A gilt spring leaf only 0.03 mm thick closes the view into a small automaton, and a bird presses it flat at the end of each song. This part holds the leaf's foot down. The foot is 4.2 mm wide and lies on a flat plate; it reaches 1.3 mm to the right of the fixing screw, and to the left the leaf starts to bend upward 1.07 mm from the screw's centre. The screw is a stock M1.2 x 2 with a 1.8 mm head, and the thread in the plate is 1.2 mm deep, flush with the surface. The leaf pulls with only 0.02 N at its tip, 11 mm away, but it must rise evenly across its width. Indoors, dry; 20 a year.

The force is tiny. The trouble is the leaf: a 1.8 mm screw head on foil 4.2 mm wide would dimple it and let its sides lift. A flat clamp spreads the grip over the full width.

It is 4.2 x 2.35 mm, with corners of 0.3 mm. To the right it ends with the foot. To the left it stops 1.05 mm from the screw, just before the bend, so its straight edge is where the leaf starts to flex and the bend itself isn't crushed.

The thickness comes from the screw. With 0.8 mm of clamp and the leaf, 1.17 mm of the 2 mm screw is left for a thread 1.2 mm deep. That uses nearly all of the thread, and the screw doesn't come out below. At 0.8 mm the plate is also far too stiff to bow under the head.

It is cut by laser from brass sheet, with a 1.3 mm clearance hole.

The part in FreeCAD (millimetres):

```python
"""Shutter clamp."""

import FreeCAD as App
import Part
from FreeCAD import Vector

SCREW_CLEAR = 1.3
SHUTTER_W = 4.2
SHUTTER_FOOT = 1.3
CLAMP_T = 0.8


def window(x0, y0, x1, y1, height, radius=0):
    box = Part.makeBox(x1 - x0, y1 - y0, height, Vector(x0, y0, 0))
    if not radius:
        return box
    corners = [e for e in box.Edges if abs(e.CenterOfMass.z - height / 2) < 1e-6]
    return box.makeFillet(radius, corners)


clamp = window(0.25 - SHUTTER_FOOT, -SHUTTER_W / 2, SHUTTER_FOOT, SHUTTER_W / 2, CLAMP_T, 0.3)
clamp = clamp.cut(Part.makeCylinder(SCREW_CLEAR / 2, CLAMP_T))

result = clamp
Part.show(result)
```
